- The catch of a holding brake on a robot's motor shaft. When power fails, a spring pushes a 5 mm pin inward and the wheel must stop against it.
- Datum: the shaft's axis. The shaft is 29 mm across.
- The pin's tip rests 30.8 mm from the axis when withdrawn, and 25.8 mm when dropped.
- The wheel grips the shaft through a sprung tolerance ring, 1 mm thick and 4 mm wide, that slips at 10 N m.
- An encoder ring sits directly behind; 6.7 mm of shaft lies between it and a fixed plate. The 1.7 mm next to the plate are 30 mm across, and the wheel sits against that step.
- The pin stops the wheel without any spring between them, so inertia matters.
- 80 a year. Dry, inside a closed housing.

The pin needs wide gaps to fall into and hard flanks to stop on, with little mass behind them. Six spokes on a small hub give that: 5 mm thick, 59.8 mm across, with spokes 5 mm wide. It runs 1.7 mm clear of the fixed plate.

The dropped pin overlaps each spoke by about 4 mm. Both have parallel sides, so they touch at the pin's tip. There, 25.8 mm from the axis, 10 N m presses with 388 N. Where the root's radius begins, 5.3 mm further in, a 5 × 5 mm spoke sees 388 × 5.3 / 20.8 = 99 MPa. The blow of stopping comes on top, so the wheel is C45 hardened to 45 HRC. Sharp corners at the hub would more than double the stress there, and that blow could start a crack in the hard steel. Each corner therefore has a radius of 2 mm; it ends 20.5 mm from the axis, well inside the pin's tip.

A 31 mm counterbore, 4 mm deep, holds the tolerance ring. The remaining 1 mm floor, bored to 29.1 mm, keeps the ring in place and clears the shaft.

The outline is laser cut. Both bores are machined, then ground after hardening.

The part in CadQuery (millimetres):

```python
"""Large star wheel. The brake's pin drops between two of its spokes; it grips the shaft through the slip ring in its counterbore. It is hardened, and light, as the pin must stop it unsprung."""

import cadquery as cq

SEAM_PLAY = 0.1

bearing_bore = 30  # motor bearing
star_d = 60  # star wheel and encoder rings
journal = bearing_bore - 1  # both ends of the rotor shaft

STAR_T = 5
STAR_HUB = 9
STAR_TEETH = 6
STAR_ROOT = 2  # radius where a spoke meets the hub: a sharp corner could crack there
SLIP_RING_W = 4
SLIP_RING_T = 1

spoke = (star_d - journal) / 2 - 2
hub_r = (journal + STAR_HUB) / 2

spokes = (
    cq.Workplane("XY")
    .polarArray((star_d - spoke) / 2 - 0.1, 0, 360, STAR_TEETH)
    .rect(spoke, STAR_T)
    .extrude(STAR_T)
    .edges("|Z")
    .fillet(1)
)

wheel = (
    cq.Workplane("XY")
    .circle(hub_r)
    .extrude(STAR_T)
    .union(spokes)
    .edges("|Z")
    .filter(lambda e: e.Center().Length < hub_r + 1)
    .fillet(STAR_ROOT)
    .faces(">Z")
    .workplane(origin=(0, 0, STAR_T))
    .cboreHole(journal + SEAM_PLAY, journal + 2 * SLIP_RING_T, SLIP_RING_W)
)

result = wheel
```
